The head of a ball launcher tilts from 20° down to 30° up while 40 to 40.6 mm balls pass through its pivot. This is the fixed half of that joint.

Datum: bucket axis, floor underside; x right, y back.
- Tilt axis: level, along x, through (70, -107, 47).
- The head's hood is a hollow sphere of 26.9 mm radius. A bush seats 26 mm left of centre on an M3 screw. The right cheek's inner face is 29 mm from centre.
- An M6 bolt, 10 mm across flats, points right and clamps that cheek with 480 N. Its head must not turn, but its angle must be selectable at assembly.
- Two hood tongues, 32 mm wide and 1.2 mm thick, lie round the 44 mm way, from 5.8 mm ahead of the axis.
- Supply: a socket of 48.5 mm bore, 13 mm deep, with its mouth at (95.3, -58.3, 41.0), facing forward and left at 45° and rising 5°.
- A plate at height 0 offers 2.9 mm screws at (70, -84) and (85, -66).
- Yearly need: 200.

The joint is hollow, so bearing surfaces and ball path share one shell. Its flared mouth and inner pocket suit PA12 powder printing.

A ball of 26.5 mm radius leaves 0.4 mm to the hood. Its mouth widens from the 44 mm bore to cover both ends of the tilt, with recesses for the tongues, so the way stays open throughout. The rim is cut back to a blunt lip of at least 0.9 mm.

On the right an 18 mm boss meets the cheek. The bolt's head sits in a twelve-point pocket, which offers positions 30° apart. It bears on its washer face of 8.9 mm, less the 6.3 mm hole: about 31 mm², so 480 N gives 15.5 MPa, a third of PA12's strength of about 48 MPa. On the left a heat-set M3 insert takes the bush's screw.

The 48 mm neck turns 45° and is glued in the socket. Two 10 mm posts stand on the plate and, with the socket, carry the overhanging head.

CAD program (CadQuery, mm):

```python
"""Knuckle. The ball that the head tilts on; its neck stands on the platform and is glued into the outlet."""

from math import cos, radians, sin, sqrt, tan
import cadquery as cq

GLUE = 0.2
PLAY = 0.3
KNUCKLE = (70, -107, 47)
PIPE_D, PIPE_BORE, PIPE_RISE = 48, 44, 7
NECK_L, NECK_BEND, NECK_TURN, RUN_L = 13, 26, 45, 38  # behind the head
PIPE_FEET = [(70, -84), (85, -66)]
KNUCKLE_R, KNUCKLE_LEFT, KNUCKLE_RIGHT, KNUCKLE_BOSS = 26.5, 26, 29, 18  # inside the hood
BOLT_D = 6
BOLT_FLATS = 10
BOLT_SEAT = 26.3
FLARE_FROM = 5  # where the knuckle's mouth begins, behind its centre
KNUCKLE_LIP = 0.9  # the least wall at the rim of that mouth
TONGUE_FROM, TONGUE_W, TONGUE_T = 5.8, 32, 1.2  # the hood's two tongues bridge that mouth
TILT_RANGE = (-20, 30)
HOOD_GAP = 0.4
BARREL_FROM = 17
PILOT = {2.2: 1.75, 2.9: 2.3}
INSERT_D = 4
KNUCKLE_FRONT = sqrt(KNUCKLE_R**2 - (PIPE_BORE / 2 + TONGUE_T + HOOD_GAP + KNUCKLE_LIP) ** 2)  # the rim, along the barrel at each end of the tilt


def polar(radius, angle, about=(0, 0)):
    return about[0] + radius * cos(radians(angle)), about[1] + radius * sin(radians(angle))


PIPE_PLACE = cq.Location(KNUCKLE, (1, 0, 0), -PIPE_RISE)


def placed(body):
    return cq.Workplane(obj=body.val().moved(PIPE_PLACE))


def peg(at, way, d, length):
    """A round boss from a point along a direction."""
    return cq.Workplane(cq.Plane(at, normal=way)).circle(d / 2).extrude(length)


def pipe_way():
    """The ball's way, from the knuckle's centre back into the bucket: its neck."""
    centre = (NECK_BEND, NECK_L)
    bend_end = polar(NECK_BEND, 180 - NECK_TURN, centre)
    return (
        cq.Workplane("XY")
        .moveTo(0, 0)
        .lineTo(0, NECK_L)
        .threePointArc(polar(NECK_BEND, 180 - NECK_TURN / 2, centre), bend_end)
        .lineTo(*polar(RUN_L, 90 - NECK_TURN, bend_end))
    )


def pipe_body(d):
    return placed(cq.Workplane("ZX").circle(d / 2).sweep(pipe_way()))


def knuckle_body():
    left = cq.Workplane("YZ", origin=(-KNUCKLE_LEFT, 0, 0)).rect(2 * KNUCKLE_R, 2 * KNUCKLE_R).extrude(-KNUCKLE_R)
    ball = (
        cq.Workplane("XZ")
        .sphere(KNUCKLE_R)
        .cut(left)
        .union(peg((0, 0, 0), (1, 0, 0), KNUCKLE_BOSS, KNUCKLE_RIGHT))
    )
    return placed(ball)


def tongue(side, gap=0):
    """A strip of the hood's bore that reaches back into the knuckle, above (1) or below (-1); gap: room round it."""
    strip = cq.Workplane("XY").box(TONGUE_W + 2 * gap, PIPE_D, PIPE_D).translate((0, -PIPE_D / 2, side * PIPE_D / 2))
    return peg((0, gap - TONGUE_FROM, 0), (0, -1, 0), PIPE_BORE + 2 * (TONGUE_T + gap), BARREL_FROM).intersect(strip)


def knuckle_room():
    """The mouth, flared so that the way stays clear at every tilt, and the seats of the two pivots."""
    low, high = ((FLARE_FROM + BARREL_FROM) * tan(radians(end - PIPE_RISE)) for end in TILT_RANGE)
    r = (PIPE_BORE + 0.4) / 2
    room = (
        cq.Workplane("XZ", origin=(0, FLARE_FROM, 0))
        .circle(PIPE_BORE / 2)
        .workplane(offset=FLARE_FROM + BARREL_FROM)
        .moveTo(-r, high)
        .lineTo(-r, low)
        .threePointArc((0, low - r), (r, low))
        .lineTo(r, high)
        .threePointArc((0, high + r), (-r, high))
        .close()
        .loft(ruled=True)
    )
    for side, end in zip((-1, 1), TILT_RANGE):
        rim = peg((0, -KNUCKLE_FRONT, 0), (0, -1, 0), 2 * KNUCKLE_R, KNUCKLE_R)  # cuts the rim back to a blunt lip
        for tool in (tongue(side, HOOD_GAP), rim):
            room = room.union(tool.rotate((0, 0, 0), (1, 0, 0), PIPE_RISE - end))
    room = room.union(peg((0, 0, 0), (-1, 0, 0), INSERT_D, KNUCKLE_R))
    room = room.union(peg((0, 0, 0), (1, 0, 0), BOLT_D + PLAY, KNUCKLE_RIGHT))
    # a twelve-point pocket holds the bolt's head at an angle chosen in steps of 30 degrees
    pocket = cq.Workplane("YZ").polygon(6, BOLT_FLATS + GLUE, circumscribed=True).extrude(BOLT_SEAT)
    pocket = pocket.union(pocket.rotate((0, 0, 0), (1, 0, 0), 30))
    return placed(room.union(pocket))


knuckle = pipe_body(PIPE_D).union(knuckle_body())
knuckle = knuckle.union(cq.Workplane("XY").pushPoints(PIPE_FEET).circle(10 / 2).extrude(KNUCKLE[2] - 10))
knuckle = knuckle.cut(pipe_body(PIPE_BORE))
knuckle = knuckle.cut(knuckle_room())
knuckle = knuckle.cut(cq.Workplane("XY").pushPoints(PIPE_FEET).circle(PILOT[2.9] / 2).extrude(11.5))

result = knuckle
```
